Welding wire, usually 4 mm but also 3 or 5 mm thick, is squeezed between a driven roll and this idle one. The driven roll has a 90° vee in which 4 mm wire lies on a 40 mm diameter, and its rim measures 42 mm; the two rims must not touch with any of the wires.

The idle roll turns on a 10 × 30 × 9 mm ball bearing, centred on the wire's plane. A 2 mm shim, 16 mm across, lies on each side of the bearing's inner ring, in a fork 13 mm wide and 48 mm high. The squeeze reaches 1,100 N, at up to 20 rpm. Copper flakes and flux dust are always about. 300 are needed yearly.

The wire must be held central and must not wear a track. I give the roll the same 90° vee as its partner, so one groove centres all three wires on its two flanks. At 1,100 N every flank presses with about 780 N on a narrow line, which calls for hardened O1 tool steel.

The rim is 42.4 mm across. With 4 mm wire the axes stand 44 mm apart and the rims 1.8 mm; with 3 mm wire about 0.4 mm is left. The vee's bottom is cut flat, 1 mm wide, and 4 mm wire clears it.

The 5 mm wire sets the rim's size. In a 42 mm rim that wire would touch each flank only 0.09 mm from its outer edge, while 780 N spreads the contact to about 0.3 mm wide, so the edges would score the wire and shave off copper. With the flanks carried on outward to 42.4 mm, the contact lies 0.37 mm inside the edge.

The roll is 12 mm wide, which leaves 0.5 mm on each side in the fork. The bearing is pressed into a 29.99 mm seat, ground after hardening, against a 1.5 mm lip that puts it in the wire's plane. The lip's 26 mm opening stays well clear of the standing shim and inner ring.

The model, in FreeCAD:

```python
"""Pressure roll."""

import math
import FreeCAD as App
import Part
from FreeCAD import Vector

K5 = 0.01
LEAD_IN = 0.5
WIRE = 4  # the electrode
ROLL_D = 40


def turned(*corners):
    """Revolves a section about z; its corners are (diameter, z) or (diameter, z, chamfer)."""
    points, section = [Vector(c[0] / 2, 0, c[1]) for c in corners], []
    for k, (corner, p) in enumerate(zip(corners, points)):
        sides = (points[k - 1], points[(k + 1) % len(points)])
        section += [p + (q - p).normalize() * corner[2] for q in sides] if len(corner) == 3 else [p]
    face = Part.Face(Part.makePolygon(section + section[:1]))
    return face.revolve(Vector(0, 0, 0), Vector(0, 0, 1), 360)


def grooved_rim(d, half):
    """A 90 degree vee in which the wire lies on the diameter d."""
    bottom = d + WIRE * (1 - math.sqrt(2))
    rim = d + 2.4  # keeps 5 mm wire clear of the flanks' edges
    mouth = (rim - bottom) / 2
    return (rim, -half, LEAD_IN), (rim, -mouth), (bottom + 1, -0.5), (bottom + 1, 0.5), (rim, mouth), (rim, half, LEAD_IN)


roll = turned((30 - K5, -6, LEAD_IN), *grooved_rim(ROLL_D, 6), (26, 6), (26, 4.5), (30 - K5, 4.5))

result = roll
Part.show(result)
```
